Design the lower hub that carries two folding propeller blades on a drone's motor; 3,000 a year. Datum: the shaft's axis on the motor's top face. That face is flat to 44 mm diameter and drops 1 mm further out. A 13 mm shaft head stands 2 mm above it and centres the hub. Four M3 threads lie at x ±7, y ±13.

The blades pivot on vertical axes at x ±27. Each turns on a steel bush, 7 mm outside, clamped by an M4 bolt from above between your hub and a separate top plate. The underside of the blade stack must sit 11 mm above the datum. At 5,700 rpm each blade pulls outward with about 1,940 N, shared equally by hub and top plate. Motor torque peaks at 3.3 N m. Balance matters, and the craft works in wet chemical spray.

Half of a blade's pull, 970 N, enters the hub near the top of its post, so strength and true position decide here. The hub is milled from 6061-T6 and anodised. Milling keeps the pivots symmetrical about the 13 mm centring bore, which helps balance.

The base is 5 mm thick: a 38 mm disc for the four screws, merged into a 17 mm wide bar with 5 mm fillets. A 17 mm post rises to 11 mm at each pivot. Where the post meets the bar, the pull acts 7.75 mm above the bar's middle and makes 7.5 N m. Together with the direct pull that is about 117 MPa, under half of the alloy's yield.

Each post has a seat 7 mm wide and 1.5 mm deep for the bush. The seat takes the pull at 970 N / 10.5 mm² = 92 MPa, so the M4 bolt in the tapped hole below only clamps.

The model, in FreeCAD:

```python
"""Propeller hub."""

import FreeCAD as App
import Part
from FreeCAD import Vector

SHAFT_HEAD_D = 13
PIVOT_R, HUB_W, HUB_D, HUB_BASE, HUB_H = 27, 17, 38, 5, 11
HUB_SCREWS = [(x, y) for x in (-7, 7) for y in (-13, 13)]
BUSH_SEAT = 1.5
BUSH_D = 7


def rounds(spots, d, start, end):
    """Round bosses or pins at the spots, from start to end."""
    return [Part.makeCylinder(d / 2, end - start, Vector(x, y, start)) for x, y in spots]


CENTRE = [(0, 0)]
PIVOTS = [(-PIVOT_R, 0), (PIVOT_R, 0)]

arms = Part.makeBox(2 * PIVOT_R, HUB_W, HUB_BASE, Vector(-PIVOT_R, -HUB_W / 2, 0))
hub = arms.multiFuse(
    rounds(CENTRE, HUB_D, 0, HUB_BASE) + rounds(PIVOTS, HUB_W, 0, HUB_H)
).removeSplitter()

# upright edges where the arms meet the round middle
corners = [
    e for e in hub.Edges
    if abs(e.CenterOfMass.z - HUB_BASE / 2) < 1e-3
    and abs(e.CenterOfMass.x) < HUB_D / 2
    and abs(e.CenterOfMass.y) > 1
]
hub = hub.makeFillet(5, corners)

holes = rounds(CENTRE, SHAFT_HEAD_D, 0, HUB_BASE)
holes += rounds(HUB_SCREWS, 3.4, 0, HUB_BASE)
holes += rounds(PIVOTS, 4, 0, HUB_H)
holes += rounds(PIVOTS, BUSH_D, HUB_H - BUSH_SEAT, HUB_H)
for hole in holes:
    hub = hub.cut(hole)

result = hub.removeSplitter()
Part.show(result)
```
